The rotor shaft of a 3000 rpm servo motor carries 12 Nm at peak, with 400 N sideways at the middle of its drive end and 80 N along it. From the shoulder behind that end, which is 14 k6 by 30 mm with an M5 centre thread and a 5 x 5 x 20 key, it carries going back: a 1 mm circlip and a 15 x 11 mm bearing at 4.5 mm; a 4 mm aluminium disc with a 19.96 mm bore at 36 mm; two steel sheet packs with 19.98 mm bores from 40 to 120 mm; a second disc with a 20 x 1.2 circlip behind it; and a 15 x 11 mm bearing at 146 mm. Discs and packs go on from the rear, and at 166 mm an encoder's 1:10 cone, 9.25 mm at its large end, is drawn in by an M5 screw; 12,000 shafts a year.

Bending at the front circlip groove is 400 N x 19.6 mm / 287 mm3 = 27 MPa, so plain C45 is enough. It is turned from bar, then ground where parts fit.

Diameters step up from the rear to a 24 mm collar at 32 to 36 mm, so everything behind slides on from one side and the first disc has a stop. One seat of 20.02 mm takes discs and packs: 0.04 mm tight for the packs, which carry the torque without a key, and 0.06 mm for the discs.

The rear circlip's groove begins 0.5 mm behind the disc, in case the packs come out long. The land behind it is 19.95 mm, which guides thin sheets over the groove.

Journals are 15.01 mm, against shoulders of 21 and 19.6 mm. Ahead of the front one the shaft is 14.96 mm, so the bearing slides up freely. The encoder's cone has a 60 degree seat at its mouth for the grinder's centre, which keeps that centre off the cone.

The part in CadQuery (millimetres):

```python
"""Shaft."""

from math import radians, tan
import cadquery as cq

FLANGE_T = 8
HOUSING_L = 138
SHIELD_AT = FLANGE_T + HOUSING_L
LEAD_IN = 0.5
BEARING_W = 11
FRONT_BEARING_AT = 4.5
SHAFT_CLIP_T = 1
SHAFT_GROOVE_D = 14.3
SHAFT_GROOVE_W = 1.1
SHAFT_END_D, SHAFT_END_L, END_THREAD_L = 14, 30, 12.5
KEY_W, KEY_L, KEY_DEPTH, KEY_AT = 5, 20, 3, -15
KEY_SEAT_W = 4.97  # P9
SHOULDER_D = 14.96  # the hub's square shoulder, which also guides the front bearing onto its journal
JOURNAL_D, ABUTMENT_D, COLLAR_D, COLLAR_L, NECK_D, TAIL_D = 15.01, 21, 24, 4, 19.6, 14  # a 6202 wants shoulders of 19.2 at least
SHAFT_TAIL = 166
CONE_D, CONE_TAPER, CONE_L, CONE_THREAD_L = 9.25, 0.1, 9, 11  # encoder cone 1:10
CONE_SINK_L = 1.2  # a 60 degree seat for the centre, which keeps it off the cone
SHEET_T, SHEETS, STACK_AT = 0.5, 160, 40
STACK_L = SHEET_T * SHEETS
STACK_END = STACK_AT + STACK_L
CORE_BORE = 19.98
CORE_SEAT_D = CORE_BORE + 0.04  # H7/s6 in the packs' shaved bore; this fit alone carries the torque
DISC_T = 4
DISC_GROOVE_D = 19
DISC_GROOVE_W = 1.3
LAND_D, LAND_L = 19.95, 2  # backs the rear disc's circlip, and guides the packs over its groove


def half_section(*points):
    """The section of a round feature from (diameter, z) pairs, to be revolved about z."""
    return cq.Workplane("XZ").polyline([(d / 2, z) for d, z in points]).close()


BORE_GROOVE_AT = FRONT_BEARING_AT + BEARING_W
CORE_FROM, CORE_TO = STACK_AT - DISC_T, STACK_END + DISC_T
DISC_GROOVE_AT = CORE_TO + LEAD_IN  # behind the seat's lead-in, which leaves room for packs that come out long
LAND_TO = DISC_GROOVE_AT + DISC_GROOVE_W + LAND_L
SEAT_LEAD_IN = [(LAND_D, DISC_GROOVE_AT), (CORE_SEAT_D, CORE_TO)]
SHAFT_GROOVE_AT = FRONT_BEARING_AT - SHAFT_CLIP_T - 0.05
CENTRE_SINK_D, END_HOLE_L = 7.5, END_THREAD_L + 4
CONE_END_D, CONE_HOLE_L = CONE_D - CONE_TAPER * CONE_L, CONE_L + CONE_THREAD_L + 3
CONE_MOUTH_D = CONE_D - CONE_TAPER * CONE_SINK_L
CONE = [(CONE_MOUTH_D + 2 * CONE_SINK_L * tan(radians(30)), SHAFT_TAIL), (CONE_MOUTH_D, SHAFT_TAIL - CONE_SINK_L), (CONE_END_D, SHAFT_TAIL - CONE_L)]
SHAFT_FRONT = [(SHAFT_END_D - 1.6, -SHAFT_END_L), (SHAFT_END_D, 0.8 - SHAFT_END_L), (SHAFT_END_D, 0), (SHOULDER_D, 0), (SHOULDER_D, SHAFT_GROOVE_AT),
               (JOURNAL_D, SHAFT_GROOVE_AT + SHAFT_GROOVE_W), (JOURNAL_D, BORE_GROOVE_AT), (ABUTMENT_D - 2 * LEAD_IN, BORE_GROOVE_AT),
               (ABUTMENT_D, BORE_GROOVE_AT + LEAD_IN), (ABUTMENT_D, CORE_FROM - COLLAR_L - 2), (COLLAR_D, CORE_FROM - COLLAR_L), (COLLAR_D, CORE_FROM)]
SHAFT_REAR = [(TAIL_D - 2 * LEAD_IN, SHAFT_TAIL), (TAIL_D, SHAFT_TAIL - LEAD_IN), (TAIL_D, SHIELD_AT + BEARING_W + 2), (JOURNAL_D, SHIELD_AT + BEARING_W + 1),
              (JOURNAL_D, SHIELD_AT), (NECK_D, SHIELD_AT), (NECK_D, LAND_TO + 1), (LAND_D, LAND_TO), *SEAT_LEAD_IN, (CORE_SEAT_D, CORE_FROM)]

shaft = half_section((0, -SHAFT_END_L), *SHAFT_FRONT, *SHAFT_REAR[::-1], (0, SHAFT_TAIL)).revolve()
for root, at, width in ((SHAFT_GROOVE_D, SHAFT_GROOVE_AT, SHAFT_GROOVE_W), (DISC_GROOVE_D, DISC_GROOVE_AT, DISC_GROOVE_W)):
    shaft = shaft.cut(half_section((root, at), (COLLAR_D, at), (COLLAR_D, at + width), (root, at + width)).revolve())
# centre thread DIN 332 M5
shaft = shaft.faces("<Z").workplane(origin=(0, 0, -SHAFT_END_L)).cskHole(5, CENTRE_SINK_D, 60, depth=END_HOLE_L)
# the encoder's cone, with an M5 thread behind it
shaft = shaft.cut(
    half_section((0, SHAFT_TAIL), *CONE, (5, SHAFT_TAIL - CONE_L), (5, SHAFT_TAIL - CONE_HOLE_L), (0, SHAFT_TAIL - CONE_HOLE_L)).revolve()
)
shaft = shaft.cut(
    cq.Workplane("YZ", origin=(SHAFT_END_D / 2 - KEY_DEPTH, 0, KEY_AT))
    .slot2D(KEY_L, KEY_SEAT_W, 90)
    .extrude(KEY_W)
)

result = shaft
```
